- The bearing surface of a cradle block. Two such blocks side by side carry a film roll of 200 to 650 mm diameter, up to 300 kg, and must centre it.
- Datum: the cradle plate on which the block stands, and the block's middle.
- Two side plates under its edges support it, 122 apart on the inside.
- Two rubber pads, 6 thick, 128 wide and 156 long, lie on it, each starting 6 from the lowest line.
- Height: the vehicle drives out under a held roll that hangs 61 above the cradle plate. Pads included, the block must pass.
- A 200 roll must lie with its axis at least 111 above the plate.
- Room: 390 long, 149 wide. The cradle plate's screws, with heads 13 across, stand 81 to one side of the block's middle and must stay free from above.
- Load: up to 2.1 kN on one block, if the roll lies off-centre.
- Hands and film touch it. 240 a year.

A shallow V is forced by the height. At 20 degrees the pads would end 73 above the plate; at 12 degrees they end at 52 and pass under the roll. The valley lies 12 up, which puts the axis of a 200 roll at 120.

The V is one strip of 4 mm S355, laser-cut 130 wide and about 446 long, with three bends: the valley and both ends. Bent, it is 370 long. The ends turn down to the plate and become legs. Their outside radius of 20 gives film and hands no edge, and the cut edges are broken by 0.3.

A 650 roll touches each slope about 70 from the valley, well on the pads. Each slope carries 1.07 kN across a 122 span. If only 50 mm of its length helps, that is 1,070 × 122 / 8 / 133 = 123 MPa. S355 leaves a reserve for rolls set down hard.

The model, in CadQuery:

```python
"""Vee top."""

import math
import cadquery as cq

EDGE_BREAK = 0.3  # sheets too large to tumble: the outline is brushed off on both faces before coating
ARM_T = 4
VEE = dict(width=130, length=370, valley=12, slope=12, bend=16)


def arm_line(arm, inset=0):
    """The outline of an arm's top, or of its inside."""
    slope = math.radians(arm["slope"])
    half, valley = arm["length"] / 2 - inset, arm["valley"] - inset / math.cos(slope)
    tip = valley + half * math.tan(slope)
    return [(half, 0), (half, tip), (0, valley), (-half, tip), (-half, 0)]


def arm_block(arm, inset, valley_radius, tip_radius):
    """The solid under an arm's outline, with its bends rounded."""
    return (
        cq.Workplane("YZ")
        .polyline(arm_line(arm, inset))
        .close()
        .extrude(arm["width"] / 2, both=True)
        .edges("|X and >>Z[1]")
        .fillet(valley_radius)
        .edges("|X and >Z")
        .fillet(tip_radius)
    )


def arm_top(arm):
    r = arm["bend"]  # the inside radius
    outside = arm_block(arm, 0, r, r + ARM_T)
    inside = arm_block(arm, ARM_T, r + ARM_T, r)
    return outside.cut(inside)


top = arm_top(VEE)

# Bevel the sheet's outline on both faces; the short edges across its thickness stay square
result = (
    top.faces("|X")
    .edges("not <Z")
    .add(top.faces("<Z").edges("|X"))
    .chamfer(EDGE_BREAK)
)
```
